Four feet carry a robot cell's base frame 12 mm above a concrete floor and tie it down. Each bolts to the upright face of an 80 mm wide block on the frame, which spans heights of 25 to 75 mm above the floor; two M8 screws pass through it, 40 mm apart and 56 mm above the floor. Each foot also takes one floor anchor that needs a 15 mm hole, to be drilled from above with the cell in place. When the arm stops hard, a foot may be pulled up with about 800 N, the cell's weight left out, or pressed down with 1.7 kN, weight included. The floor in front of the block is free. We build 150 cells, so 600 feet, a year, for dry halls where people walk past.

An angle does this job: an upright leaf on the block and a toe on the floor. At 600 a year I laser-cut it from 6 mm S235 and bend it once, with an inside radius of 8 mm. It is tumbled, since shoes and hands meet its edges, and powder-coated.

The foot is 80 mm wide and 75 mm high, matching the block. Two 9 mm holes take the M8 screws. The anchor hole lies 45 mm from the block's face, which leaves room for a drill beside the frame, and 25 mm from the toe's end.

Lift decides the thickness. 800 N at 42 mm from the middle of the upright leaf gives 34 N m; an 80 x 6 mm section has a modulus of 480 mm³, so the stress is about 70 MPa. Downward load goes through the upright leaf and bend into the floor.

CAD program (CadQuery, mm):

```python
"""Anchor foot. y is the height above the floor; z runs outward from the block's face."""

import cadquery as cq

CLEARANCE = {3: 3.4, 4: 4.5, 5: 5.5, 6: 6.6, 8: 9, 10: 11, 12: 13.5}
DECK_T = 6
ANCHOR_W = 80
ANCHOR_H = 75
ANCHOR_TOE = 100
ANCHOR_R = 8
ANCHOR_HOLE = 15
ANCHOR_BOLTS = [(-20, 56), (20, 56)]  # across, height
ANCHOR_BLOCK = (50, 30)  # between foot and rail: height and depth

low = DECK_T + ANCHOR_R
length = ANCHOR_TOE - ANCHOR_BLOCK[1]

foot = (
    cq.Workplane("YZ")
    .moveTo(ANCHOR_H, 0)
    .lineTo(low, 0)
    .tangentArcPoint((0, low), relative=False)
    .lineTo(0, length)
    .lineTo(DECK_T, length)
    .lineTo(DECK_T, low)
    .tangentArcPoint((low, DECK_T), relative=False)
    .lineTo(ANCHOR_H, DECK_T)
    .close()
    .extrude(ANCHOR_W / 2, both=True)
)

bolt_holes = cq.Workplane("XY").pushPoints(ANCHOR_BOLTS).circle(CLEARANCE[8] / 2).extrude(DECK_T)
toe_hole = cq.Workplane("XZ").center(0, length - 25).circle(ANCHOR_HOLE / 2).extrude(-DECK_T)

result = foot.cut(bolt_holes).cut(toe_hole)
```
